The front cover of our robot's beam is an aluminium sheet, 1.5 mm thick and 1,225 mm long. It is held near its two ends, 1,171 mm apart, and it flexes. Design a stiffener for its hidden side.

Take the sheet's inner face, its mid-length and its lower edge there as datum.

- A belt clamp runs along the beam 2 mm behind the sheet. A 10 N push by a wiping hand at mid-length must not close that gap.
- Free height for the stiffener: from 44 to 71 mm above the lower edge.
- Free depth: 19 mm, up to the screw heads of a motor.
- The cover's folded ends have their inner faces 611 mm either side of the middle.
- Nothing may show on the painted front.

Room temperature is 15 to 30 °C. Quantity: 300 a year.

Stiffness across the sheet is what counts, so depth matters most. I use 18 of the 19 mm, in a rectangular tube 18 deep, 20 high and 1.5 mm thick.

Its second moment is (20 x 18³ − 17 x 15³) / 12 = 4,940 mm⁴. A 10 N push at mid-span then gives 10 x 1,171³ / (48 x 69,000 x 4,940) = 1.0 mm, half the gap. A solid bar of that size would weigh 1.2 kg; the tube weighs 0.34 kg.

The 20 mm face gives a wide strip for adhesive, so no screw shows in front. Aluminium 6063 expands like the sheet, and a full-length bond will not bow the cover as the room warms.

At 1,200 mm long it stops 11 mm short of each folded end, clear of the bend. It is sawn from tube and needs no other work. But 20 x 18 is not a usual stock size, so the tube must be extruded to order, with its own die; 300 ribs take 360 m a year, about 100 kg.

CAD program (build123d, mm):

```python
"""Cover rib, drawn about its own centre: x along the beam, y back from the sheet, z up.

The centre sits 9 mm behind the sheet's inner face and 58.4 mm above its lower edge.
"""

from build123d import *

CUT = Mode.SUBTRACT
SKIN = 1.5
RIB_L = 1200
RIB_D = 18
RIB_H = 20

with BuildPart() as rib:
    Box(RIB_L, RIB_D, RIB_H)
    Box(RIB_L, RIB_D - 2 * SKIN, RIB_H - 2 * SKIN, mode=CUT)

result = rib.part
```
